Under two of a drone's arms hangs spray gear of about 0.5 kg. It has to swing away by hand before the arm folds, and stay put in flight. This part carries the gear and turns on a bracket. 600 a year.

Datum: the pivot's axis, level and across the arm; distances are outward along the arm and down.
- Pivot: a shoulder screw 8 mm wide and 12 mm long. Its shoulder also holds a 1.6 mm washer and two disc springs, 2 mm together, which press with 1 kN. The bracket's friction face is 1 mm to the left of the arm's middle.
- At work the part rests against the bracket's underside, 13.5 mm down, up to 39 mm out.
- The gear swings inward, up towards the arm. After 75 degrees another face of the bracket, 10 mm from the pivot's axis, stops it.
- A spray post, 79 mm out, has four M3 screws in a 30 x 10 mm pattern. A valve hanger has two, 17 mm out and 10 mm apart. Both hang 19 mm down.
- Wet with pesticide; 3 g on landing.

The two levels in the brief, 13.5 and 19 mm below the pivot, leave a beam 5.5 mm thick. It is 18 mm wide and 109 mm long. With 0.5 kg at 3 g, 15 N at 79 mm bends it to only about 15 MPa, at the section weakened by the hanger's threads, so the thickness mainly serves the M3 threads.

At the inner end an eye with a 10 mm radius rises to the pivot. Washer and springs take 3.6 of the shoulder's 12 mm, so the eye is 8.4 mm thick and lies to one side, beside the bracket. Its 8.03 mm bore runs on the screw with little play, because play here would shake the nozzles.

The beam makes both stops itself. Its top meets the bracket at work, and its inner end, 10 mm behind the pivot, meets it at 75 degrees.

For 600 a year I mill it on its side from 6061, so that eye and beam come from one outline. The bore and threads stay free of anodising.

The model, in CadQuery:

```python
"""Yoke, as it hangs at work: x runs outward along the arm, y to the left from the arm's middle, and z up. The pivot's axis lies at x = -49, z = -35."""

import cadquery as cq

KEEL_W = 18
KEEL_Y = 5
POST_PITCH = 30
HANGER_X = -32
SIDE_POST_X = 30
YOKE_X = -49
YOKE_Z = -35
YOKE_EYE_R = 10
YOKE_TOP = -48.5
YOKE_UNDER = -54
YOKE_TO = 50
YOKE_SEAT_Y = 1
YOKE_CORNER = 3
FRICTION_D = 8
FRICTION_WASHER = (8.4, 16, 1.6)

POST_SCREWS = [(x, y) for x in (-POST_PITCH / 2, POST_PITCH / 2) for y in (-KEEL_Y, KEEL_Y)]
HANGER_SCREWS = [(HANGER_X, y) for y in (-KEEL_Y, KEEL_Y)]
YOKE_HOLES = [(SIDE_POST_X + x, y) for x, y in POST_SCREWS] + HANGER_SCREWS

YOKE_BACK, YOKE_NECK = YOKE_X - YOKE_EYE_R, YOKE_X + YOKE_EYE_R
YOKE_EYE_Y = YOKE_SEAT_Y - FRICTION_WASHER[2]

yoke_side = (
    cq.Workplane("XZ")
    .moveTo(YOKE_BACK, YOKE_UNDER)
    .lineTo(YOKE_TO, YOKE_UNDER)
    .lineTo(YOKE_TO, YOKE_TOP)
    .lineTo(YOKE_NECK + YOKE_CORNER, YOKE_TOP)
    .tangentArcPoint((YOKE_NECK, YOKE_TOP + YOKE_CORNER), relative=False)
    .lineTo(YOKE_NECK, YOKE_Z)
    .threePointArc((YOKE_X, YOKE_Z + YOKE_EYE_R), (YOKE_BACK, YOKE_Z))
    .close()
)

beside_eye = cq.Workplane(origin=(YOKE_BACK, YOKE_EYE_Y, YOKE_TOP)).box(
    -YOKE_BACK, KEEL_W, -YOKE_TOP, centered=False
)

yoke = (
    yoke_side.extrude(KEEL_W / 2, both=True)
    .cut(beside_eye)
    .copyWorkplane(cq.Workplane("XZ", origin=(YOKE_X, -KEEL_W / 2, YOKE_Z)))
    .hole(FRICTION_D + 0.03)
    .copyWorkplane(cq.Workplane("XY", origin=(0, 0, YOKE_TOP)))
    .pushPoints(YOKE_HOLES)
    .hole(3)  # M3
)

result = yoke
```
